A band of light runs along each side of a robot's cabin. This part covers the light board and spreads its light. Datum: the cabin's centre plane.

- It sits in a channel in the side cover. The channel's floor is 168 mm out and 20.2 mm high, and its sides open slightly outward.
- Length between the neighbouring covers: 320.3 mm, with a seam of 0.3 mm at each end.
- The outside must be flush with the cover, which is 186 mm out near the middle, 177 at the front end and 179 at the rear.
- The light board, 290 x 12 mm and 1.6 mm thick, lies on the channel's floor. It ends 12 mm short of this part at the front and 18 mm at the rear.
- Thin adhesive tape holds the part in the channel.
- Luggage and trolleys knock against it, and cleaners wipe it.
- Left and right sides are needed: 4,000 a year in all.

The board needs free space in front of it, so the part is a channel that stands on two legs beside the board and carries the lit face away from it. Near the middle the face is about 14 mm above the board, enough for the points of light to spread. The legs shorten toward the ends, where the cover curves in.

Opal polycarbonate scatters the light and takes knocks that would crack acrylic. The wall is 2 mm everywhere, so it dims the light equally all along. The glow is still not quite even. Over the board's ends the face is only 7 to 9 mm above it, so the points of light must stand no more than 6 mm apart to blend there. Beyond the board, over the last 12 mm at the front and 18 mm at the rear, the light fades.

The section is 20 mm high at its foot and narrows outward by 0.7 degrees, so it leaves the mould easily. It is the same above and below its middle. Turned over, the right-hand piece fits the left side, and one mould serves both. The gate sits on a leg, hidden in the channel.

The model, in CadQuery:

```python
"""Side diffuser."""

import math
import cadquery as cq

WALL = 3
LENS_WALL = 2
DRAFT, SEAM = 0.7, 0.3
FRONT_X, REAR_X, HALF_W, CORNER_R, END_BOW, SIDE_BOW = -197, 223, 186, 55, 5, 7
STRIP_Z, STRIP_H, CHANNEL_Y = 672, 20, 168
JAMB_X, REAR_SEAM_X = -154, 169
FRONT_SEAM_X = JAMB_X + WALL


def tapered(y, w, h, length):
    """A block that narrows by its draft along +y."""
    less = length * math.tan(math.radians(DRAFT))
    return (
        cq.Workplane("ZX", origin=(0, y, STRIP_Z))
        .rect(h, w)
        .workplane(offset=length)
        .rect(h - 2 * less, w - 2 * less)
        .loft(ruled=True)
    )


def polar(r, angle, x=0.0, y=0.0):
    return x + r * math.cos(math.radians(angle)), y + r * math.sin(math.radians(angle))


def all_round(quarter):
    half = quarter + [(-x, y) for x, y in quarter[-2:0:-1]]
    return half + [(-x, -y) for x, y in half]


def square_plan(inset):
    """Ends and middles of the eight tangent arcs round the cabin."""
    x0, x1, half, r = FRONT_X + inset, REAR_X - inset, HALF_W - inset, max(CORNER_R - inset, 30)
    cx, cy = (x1 - x0) / 2 - r - END_BOW, half - r - SIDE_BOW
    first, last = 2 * math.degrees(math.atan(END_BOW / cy)), 90 - 2 * math.degrees(math.atan(SIDE_BOW / cx))
    quarter = [((x1 - x0) / 2, 0), *(polar(r, a, cx, cy) for a in (first, (first + last) / 2, last)), (0, half)]
    return [(x + (x0 + x1) / 2, y) for x, y in all_round(quarter)]


def strip_prism(inset):
    plan = square_plan(inset)
    outline = cq.Workplane("XY", origin=(0, 0, STRIP_Z - 50)).moveTo(*plan[-1])
    for k in range(0, 16, 2):
        outline = outline.threePointArc(plan[k], plan[k + 1])
    return outline.close().extrude(100)


def diffuser_body(inset):
    return tapered(CHANNEL_Y - inset, 370, STRIP_H - 2 * inset, 30).intersect(strip_prism(inset))


front = FRONT_SEAM_X + SEAM
span = cq.Workplane("XY", origin=(front, -500, 0)).box(REAR_SEAM_X - front, 1000, 1100, centered=False)

result = diffuser_body(0).cut(diffuser_body(LENS_WALL)).intersect(span)
```
